Job: keep water and knocks off a motor's encoder, and carry the cable exit on top. Datum: the cover's front face and the motor's axis.

The rear shield offers a 4.5 mm spigot for a 68 mm bore, with a greased O-ring of 1.5 cord, M3 threads at (21.5, 34.5) and each quarter turn, and a 2 mm dowel standing 3 mm out at (-17, -35.8). The encoder ends 34 mm back; its wires fill a radius of 30 mm back to 35 mm.

On top, a cap and gasket 36 mm wide lie from 8 to 40.5 mm, on a flat 39 mm above the axis. M3 screws at x = ±14, at 20.5 and 33.5 mm, reach 4.4 mm in. The gasket's duct, 18 x 11 with 3.5 mm corners, goes down at 31.5 mm. A cord clamp has two 3.2 mm pegs, 2.5 long, at x = ±6 and 22 mm; they bring 200 N forward.

The cover must come off for service despite its O-ring. It may end 60 mm back at most. IP65; 20,000 a year.

A closed cup with ears and a flat pad is a natural die casting. A380 is cast with draft, and only the front face, the mouth, the pad, the pry notches and one spot face are machined, besides the holes.

The cup is 72 mm across and 43 mm long, with a 2.5 mm end wall that clears the encoder by 6.5 mm. The mouth is bored to 68 mm for 5 mm, and the O-ring's lead-in is cast in front of it. A flange 6 mm thick, 78 mm across its ears, carries the four M3 screws outside the seal. On a plain flange the spring washer at (21.5, 34.5), 5.6 mm across, would overlap the 0.8 mm fillet at the pad's foot by 0.5 mm and sit tilted. That ear is therefore spot-faced 6 mm across, and 0.2 mm into the flange so that the cast face cleans up.

The pad is milled flat at 39 mm. Its M3 holes are drilled 7 mm deep and stop more than 1 mm short of the inside, so no screw opens a leak. Two blind holes of 3.4 mm take the clamp's pegs and their pull.

The window widens outward for draft. A notch in each side, 10 wide and 1.5 deep, lets a screwdriver lever the cover off its O-ring.

The part in CadQuery (millimetres):

```python
"""Encoder cover."""

import math
import cadquery as cq

FLANGE_T = 8
HOUSING_L = 125
SHIELD_T = 8
COVER_L = 43
HOUSING_Z = FLANGE_T
SHIELD_Z = HOUSING_Z + HOUSING_L
COVER_Z = SHIELD_Z + SHIELD_T
SIDE_W = 53  # each side's width between the corner recesses
RECESS_R = 5.5
SCREW_X, SCREW_Y = 21.5, 34.5  # one screw a side: shields at -x, cover at +x
STOCK = 0.6  # on machined faces
BORE_STOCK = 0.3  # at the mouth of a cored bore
DRAFT_OUT, DRAFT_IN, DRAFT_CUP = 1.6, 3, 1.4
CAST_R, ROOT_R = 1, 0.8
RAMP_L, RAMP_ANGLE = 1.5, 20  # lead-in of each bore that goes over a greased O-ring, to ISO 3601-2
DOWEL_AT = (-17, -35.8)
DOWEL_HOLE, DOWEL_DEPTH = 2.2, 4  # in housing and cover; in the shield it is m6 in H7
COVER_D, COVER_END_R = 72, 1.5
COVER_FRAME, COVER_FLANGE_T, EAR_R, SHOULDER_R = 78, 6, 4.5, 1.5
COVER_BORE, COVER_BORE_L, COVER_END_T = 68, 5, 2.5
PRY_AT, PRY_W, PRY_R, PRY_DEPTH = 36.5, 10, 3, 1.5  # a notch in each side, to lever the cover off its O-ring
SPOT_D, SPOT_DEPTH = 6, 0.2  # a flat seat for the spring washer beside the pad, whose root fillet is in its way
PAD_W, PAD_Y = 35, 39
WINDOW_W, WINDOW_L, WINDOW_R = 18, 11, 3.5
CAP_THREAD, CAP_DRILL = 5.5, 7  # depths of the M3 holes
CAP_Z = COVER_Z + 27
CAP_SCREW_X = 28
CAP_SCREW_Y = 13
TUNNEL_REAR = 11
SADDLE_Y = 5
SADDLE_PEG_X = 6
SADDLE_HOLE_DEPTH = 3
CLEARANCE = {2: 2.2, 2.5: 2.7, 3: 3.4, 4: 4.5}
PITCH = {2: 0.4, 2.5: 0.45, 3: 0.5, 4: 0.7, 5: 0.8}


def lean(depth, angle):
    return depth * math.tan(math.radians(angle))


def polar(radius, angle):
    return radius * math.cos(math.radians(angle)), radius * math.sin(math.radians(angle))


def turned(points, angle):
    """Points (x, y), turned about the origin."""
    c, s = polar(1, angle)
    return [(x * c - y * s, x * s + y * c) for x, y in points]


def around(points, count):
    return [p for k in range(count) for p in turned(points, 360 * k / count)]


def round_piece(points):
    """A round piece about z, from half of its section (radius, z)."""
    return cq.Workplane("XZ").polyline(points).close().revolve(360, (0, 0), (0, 1))


def cross_outline(plane, frame, side, corner_r, ear_r):
    """The square with recessed corners that shield and cover share with the housing."""
    f, s = frame / 2, side / 2
    ends = around(
        [
            (f, s - corner_r), (f - corner_r, s),
            (s + RECESS_R, s), (s, s + RECESS_R),
            (s, f - ear_r), (s - ear_r, f),
        ],
        4,
    )
    wire = plane.moveTo(*ends[-1])
    for start, end in zip(ends[::2], ends[1::2]):
        wire = wire.lineTo(*start).tangentArcPoint(end, relative=False)
    return wire.close()


def tapped_hole(d, depth, thread):
    """A blind hole along +z at the thread's diameter, with the rest of its tap drill."""
    core = (d - PITCH[d]) / 2
    return round_piece([(0, 0), (d / 2, 0), (d / 2, thread), (core, thread), (core, depth), (0, depth + lean(core, 20))])


def blind_hole(d, depth):
    return round_piece([(0, 0), (d / 2, 0), (d / 2, depth), (0, depth + lean(d / 2, 20))])


COVER_SCREWS = around([(SCREW_X, SCREW_Y)], 4)
CAP_SCREWS = [(i * CAP_SCREW_X / 2, j * CAP_SCREW_Y / 2) for i, j in ((1, 1), (-1, 1), (-1, -1), (1, -1))]
RAMP = lean(RAMP_L, RAMP_ANGLE)
PAD_SCREWS = [(x, CAP_Z - COVER_Z - y) for x, y in CAP_SCREWS]  # x, z
SADDLE_HOLES = [(side * SADDLE_PEG_X, CAP_Z - COVER_Z - SADDLE_Y) for side in (-1, 1)]  # x, z
WINDOW_Z = CAP_Z - COVER_Z + TUNNEL_REAR - 1 - WINDOW_L / 2


def cover_room():
    """The cover's inside, with the O-ring's lead-in cast at its mouth."""
    mouth, inside = COVER_BORE / 2 - BORE_STOCK, COVER_L - COVER_END_T
    ramp = [(COVER_BORE / 2 + lean(RAMP_L + STOCK, RAMP_ANGLE), -STOCK), (mouth, RAMP_L * (1 + BORE_STOCK / RAMP))]
    room = round_piece([(0, -STOCK), *ramp, (mouth - lean(inside - ramp[1][1], DRAFT_OUT), inside), (0, inside)])
    return room.faces(">Z").edges().fillet(2 * CAST_R)


def cover_window():
    """The wires' way through the pad, widening outward."""
    opening = cq.Sketch().rect(WINDOW_W + 0.5, WINDOW_L + 0.5).vertices().fillet(WINDOW_R + 0.25)
    return (
        cq.Workplane("XZ", origin=(0, PAD_Y + 2, WINDOW_Z))
        .placeSketch(opening)
        .extrude(PAD_Y / 3, taper=DRAFT_IN + 1)
    )


def cover_casting():
    length = COVER_L + STOCK
    foot, pad_lean = COVER_D / 2 + lean(COVER_FLANGE_T + STOCK, DRAFT_CUP), lean(length, DRAFT_CUP)
    base = cq.Workplane("XY", origin=(0, 0, -STOCK))
    flange = cross_outline(base, COVER_FRAME, SIDE_W, SHOULDER_R, EAR_R).extrude(COVER_FLANGE_T + STOCK, taper=DRAFT_OUT)
    cup = (
        round_piece([(0, -STOCK), (foot, -STOCK), (foot - pad_lean, COVER_L), (0, COVER_L)])
        .faces(">Z").edges().fillet(COVER_END_R)
    )
    # the pad under the cable cap
    pad_depth = PAD_Y + BORE_STOCK + pad_lean
    pad = (
        cq.Workplane("XY", origin=(0, 0, -STOCK))
        .moveTo(0, pad_depth / 2)
        .rect(PAD_W + 2 * pad_lean, pad_depth)
        .extrude(length, taper=DRAFT_CUP)
    )

    def at_root(edge):
        """Where the cup meets the flange, and the pad's sides meet both."""
        if edge.geomType() == "CIRCLE" and abs(edge.radius() - COVER_D / 2) < 1e-3:
            return True
        c = edge.Center()
        return PAD_W / 2 < abs(c.x) < PAD_W / 2 + pad_lean and 0 < c.y < PAD_Y and 0 < c.z < COVER_L - 0.1

    casting = flange.union(cup).union(pad).edges().filter(at_root).fillet(ROOT_R)
    return casting.cut(cover_room()).cut(cover_window())


hole = tapped_hole(3, CAP_DRILL, CAP_THREAD).rotate((0, 0, 0), (1, 0, 0), 90)
dowel_hole = blind_hole(DOWEL_HOLE, DOWEL_DEPTH)
peg_hole = blind_hole(CLEARANCE[3], SADDLE_HOLE_DEPTH).rotate((0, 0, 0), (1, 0, 0), 90)

# the casting, faced at its mouth and on the pad
cover = (
    cq.Workplane("XY")
    .box(2 * COVER_FRAME, 2 * COVER_FRAME, 2 * COVER_L, centered=(True, False, False))
    .translate((0, PAD_Y - 2 * COVER_FRAME, 0))
    .intersect(cover_casting())
)
cover = cover.cut(cq.Workplane("XY").circle(COVER_BORE / 2).extrude(COVER_BORE_L))
cover = cover.cut(
    cq.Workplane("XY")
    .pushPoints([(PRY_AT + PRY_R, 0), (-PRY_AT - PRY_R, 0)])
    .slot2D(PRY_W, 2 * PRY_R, 90)
    .extrude(PRY_DEPTH)
)
cover = cover.cut(dowel_hole.translate((*DOWEL_AT, 0)))
cover = cover.cut(cq.Workplane("XY").pushPoints(COVER_SCREWS).circle(CLEARANCE[3] / 2).extrude(COVER_FLANGE_T))
# spot-faced from the rear
cover = cover.cut(
    cq.Workplane("XY", origin=(SCREW_X, SCREW_Y, COVER_FLANGE_T - SPOT_DEPTH)).circle(SPOT_D / 2).extrude(COVER_L)
)
for x, z in PAD_SCREWS:
    cover = cover.cut(hole.translate((x, PAD_Y, z)))
for x, z in SADDLE_HOLES:
    cover = cover.cut(peg_hole.translate((x, PAD_Y, z)))

result = cover
```
